A robot's tool flange turns under a greased gearbox, and a hose and a cable must pass up through the middle without touching grease. This part lines that passage and turns with the flange at up to 51 rpm. Heights count from the floor of the flange's upper recess. Below it is a 59 mm bore, 8.6 mm deep. Above it, the gearbox's output closes the recess at 2.4 mm, with a 62 mm bore; an O-ring of 89 mm inside diameter lies in the same gap. Fresh grease enters this gap through a 5 mm hole in the recess floor and leaves it through 6 mm holes in the gearbox's output, all centred 39.5 mm from the axis; they must stay open. Higher up, a gear with a 60 mm bore spins round the part. A fixed 58 x 72 x 8 mm lip seal sits from 128.4 to 136.4 mm. A rotary union with a 58.05 mm collar is held by set screws at 151 mm and seats on the part's end at 162 mm. Its two fittings hang down inside and need 40 mm. Yearly need: 400.

Seal and union both want 58 mm outside, which also leaves 1 mm to the spinning gear. A 50 mm bore gives hose, cable and fittings room, with a 4 mm wall.

The foot is 59.06 mm, pressed 8 mm into the flange. A press fit alone could creep, so a 68 mm collar, 2.2 mm thick, lies in the 2.4 mm gap under the gearbox, where it is caught. It stays well inside the O-ring, and ends 2.5 mm short of the nearest grease holes.

The tube is 170 mm long and turned from C45, which can be hardened where the seal runs; that zone is then ground. The top 18 mm stays soft, so that the union's set screws can bite. The last 5.6 mm taper to 54 mm, which lets the seal's lip slide over the end unhurt, and the screws still meet the full diameter below.

The model, in CadQuery:

```python
"""Wrist tube. z = 0 is the lower end of its foot, 8 mm below the floor of the flange's recess; z points up, to the union."""

import cadquery as cq

J4_TUBE = (58, 50)

lead = 0.8
nose = 4
foot, flange = (J4_TUBE[0] + 1.06) / 2, 68 / 2
outside, inside = J4_TUBE[0] / 2, J4_TUBE[1] / 2

# A turned contour (r, z), with a lead-in on every outer corner.
# The top land carries a lip seal, and tapers into it by nose on its diameter, at 20 degrees (ISO 6194).
points = [
    (foot - lead, 0),
    (foot, lead),
    (foot, 8),
    (flange - lead, 8),
    (flange, 8 + lead),
    (flange, 10.2 - lead),
    (flange - lead, 10.2),
    (outside, 10.2),
    (outside, 170 - 1.4 * nose),
    (outside - nose / 2, 170),
    (inside + lead, 170),
    (inside, 170 - lead),
    (inside, lead),
    (inside + lead, 0),
]

result = cq.Workplane("XZ").polyline(points).close().revolve(360, (0, 0), (0, 1))
```
